A pipette controller has three delivery modes, chosen with the thumb on its roof. We need the piece between thumb and switch, which must also keep the roof's window closed in every position.

The datum is the middle of the window, on the flat seat under the roof: x along the travel, y across, z up. The window is an ellipse, 19.5 mm along x and 10 mm across. The roof's outer face is at z 2.9. Housing ribs offer slots from z -1.85 to -0.05 that reach 6.5 mm either side of the middle.

The switch's lever is 2.5 mm square with its tip at z -2.0, and the switch's case begins at z -5.5. In mid-position the lever stands at x 3, y 4. It moves 3.5 mm each way, against a detent of about 3 N.

The roof is wiped with 70% ethanol. Quantity: 20,000 a year.

Closing the window sets the size of the plate. It is 27.5 mm long, so with the slider 3.5 mm off centre it still reaches 13.75 - 3.5 = 10.25 mm, against 9.75 mm for the window's end. At 12.6 mm wide and 1.5 mm thick it runs freely in the rib slots.

A socket under the plate, 2.7 x 2.8 mm inside, takes the 2.5 mm lever with 0.2 mm of play along the travel. It hangs 3 mm down, which overlaps the lever by 2.7 mm and clears the switch's case by 0.8 mm.

The knob is 9.6 x 6 mm and stands about 1.2 mm above the roof. Seven small ribs across its top give the thumb a hold against the detent. It is hollow from below, so that no thick lump leaves a sink mark on the visible face.

It is moulded in ABS and draws straight, without slides.

The part in OpenSCAD (millimetres):

```openscad
// Mode slider. The origin is the middle of the plate's top, which runs 0.2 mm below the seat: z = 0 here is z -0.2 from the brief's datum.

$fn = 96;

LEAD = 0.35;  // chamfer round the plate's top edge
MODE_WINDOW = [130.5, 19.5, 10];
MODE_KNOB = [9.6, 6, 4.3];
MODE_STEP = 3.5;
PLATE = 1.5;
BOARD_FACE = 8;
MODE_SWITCH_AT = [3, BOARD_FACE, -8.8];  // from the middle of the mode window
MODE_LEVER = 2.5;
MODE_LEVER_Y = 4;
eps = 0.01;

// A slot from z = bottom to z = top, long by wide at z = 0, narrowing upwards by taper degrees.
module slot(long, wide, bottom, top, taper = 0) {
    hull()
        for (side = [-1, 1])
            translate([side * (long - wide) / 2, 0, bottom])
                cylinder(h = top - bottom,
                         r1 = wide / 2 - bottom * tan(taper),
                         r2 = wide / 2 - top * tan(taper));
}

// A button with ribs across its top.
module knob(long, wide, high, ribs) {
    intersection() {
        for (i = [0 : ribs - 1])
            translate([(i - (ribs - 1) / 2) * 1.3, 0, high - 0.55])
                rotate([90, 0, 0])
                    cylinder(h = 2 * wide, r = 0.55, center = true);
        slot(long - 0.4, wide - 0.4, 0, high + 1);
    }
    translate([0, 0, high - 0.4])
        slot(long, wide, 0.4 - high - eps, 0, 3);
}

module knob_core(long, wide, high) {
    translate([0, 0, -PLATE])
        slot(long - 2.8, wide - 2.6, -eps, high + PLATE - 2, 2);
}

module plate(long, wide, radius) {
    hull()
        for (x = [-1, 1], y = [-1, 1])
            translate([x * (long / 2 - radius), y * (wide / 2 - radius), -PLATE]) {
                cylinder(h = PLATE - LEAD, r = radius);
                translate([0, 0, PLATE - LEAD])
                    cylinder(h = LEAD, r1 = radius, r2 = radius - LEAD);
            }
}

difference() {
    union() {
        plate(MODE_WINDOW[1] + 2 * MODE_STEP + 1, MODE_WINDOW[2] + 2.6, 3);
        knob(MODE_KNOB[0], MODE_KNOB[1], MODE_KNOB[2], 7);
    }
    knob_core(MODE_KNOB[0], MODE_KNOB[1], MODE_KNOB[2]);
}

// socket for the switch's lever
translate([MODE_SWITCH_AT[0], MODE_LEVER_Y, -PLATE - 3])
    linear_extrude(height = 3 + eps)
        difference() {
            square([MODE_LEVER + 2.3, MODE_LEVER + 2.1], center = true);
            square([MODE_LEVER + 0.2, MODE_LEVER + 0.3], center = true);
        }
```
